Visible cap on the outside of a toy's wheel. It also keeps the tyre on.

- Measured outward from the wheel's inner face: the tyre's bead ends at 16.5 mm and reaches in to a radius of 16.5 mm. Round the cap the tyre has a lip of 37.4 mm bore at 19 mm, and behind it a groove of 38.4 mm bore.
- On the axis, the rim has a 4.6 mm boss that ends at 23.3 mm, with a 1.75 mm hole 8.5 mm deep.
- Keep within 27.5 mm of the inner face, which makes the toy 200 mm wide, with no sharp edges.
- It must come through knocks against furniture, and a child must not get it off by hand.
- Glossy and white; 240,000 a year.

A shallow dome has no edge to catch on furniture. It is part of a sphere of about 24 mm radius, 37 mm across, rising 8.5 mm above the tyre to 27.5 mm. Outside the screw's well the wall is an even 1.6 mm, which helps to keep sinks off the glossy face.

The skirt runs down behind the tyre's lip and ends on the bead at 16.5 mm, which traps the tyre.

One 2.2 mm tapping screw on the axis holds the cap, so removing it takes a screwdriver. Its head lies in a well, on a 1.3 mm floor over the rim's boss. A short sleeve below that floor fits round the boss and centres the dome before the screw goes in.

ABS moulds with a high gloss in a polished cavity and is tough enough for knocks. The gate is on the skirt, where the tyre's groove hides its mark.

CAD program (build123d, mm):

```python
"""Hub dome."""

import math
from functools import cache
from build123d import *

DRAFT = 0.6
PLAY = 0.1
SHUT_LEAN = 3.5  # degrees; not used in this part
SMALL = (2.2, 6.5, 4.2, 1.8, 1.75, 1.3)
TYRE_W, DOME_R, DOME_TOP = 19, 18.5, 27.5
RIM_H = 14.5
BEAD_H = 2
HUB_TOP = 23.3
Z = Vector(0, 0, 1)
SLOPE, SHUT_SLOPE = (math.tan(math.radians(angle)) for angle in (DRAFT, SHUT_LEAN))


def post(at, way, r, start, end, draft=1):
    """A round post or hole along way, of radius r at start; it widens toward end by draft times the usual draft."""
    plane = Plane(Vector(at) + way * start, z_dir=way * (end - start))
    length = abs(end - start)
    return Solid.make_cone(r, r + draft * SLOPE * length, length, plane) if draft else Solid.make_cylinder(r, length, plane)


def boss_r(screw):
    return screw[0] * 1.05


def well_r(screw):
    return screw[2] / 2 + 0.3


def well_holes(at, way, screw):
    return [post(at, way, well_r(screw), screw[5], 60), post(at, way, screw[0] / 2 + 0.15, -1, screw[5] + 1, 0), post(at, way, boss_r(screw) + PLAY, 0, -1.5, 12)]


def dome_body(depth=0.0):
    rise = DOME_TOP - TYRE_W
    radius = (DOME_R ** 2 + rise ** 2) / (2 * rise)
    return Solid.make_sphere(radius - depth, Plane((0, 0, DOME_TOP - radius))) & post((0, 0, 0), Z, DOME_R - depth, RIM_H + BEAD_H - depth, DOME_TOP + 1, -1)


@cache
def make_hub_dome():
    with BuildPart() as dome:
        add(dome_body())
        add(dome_body(1.6), mode=Mode.SUBTRACT)
        add(post((0, 0, HUB_TOP), Z, well_r(SMALL) + 1.1, -1.5, 3.2))
        add(well_holes((0, 0, HUB_TOP), Z, SMALL), mode=Mode.SUBTRACT)
    return dome.part


result = make_hub_dome()
```
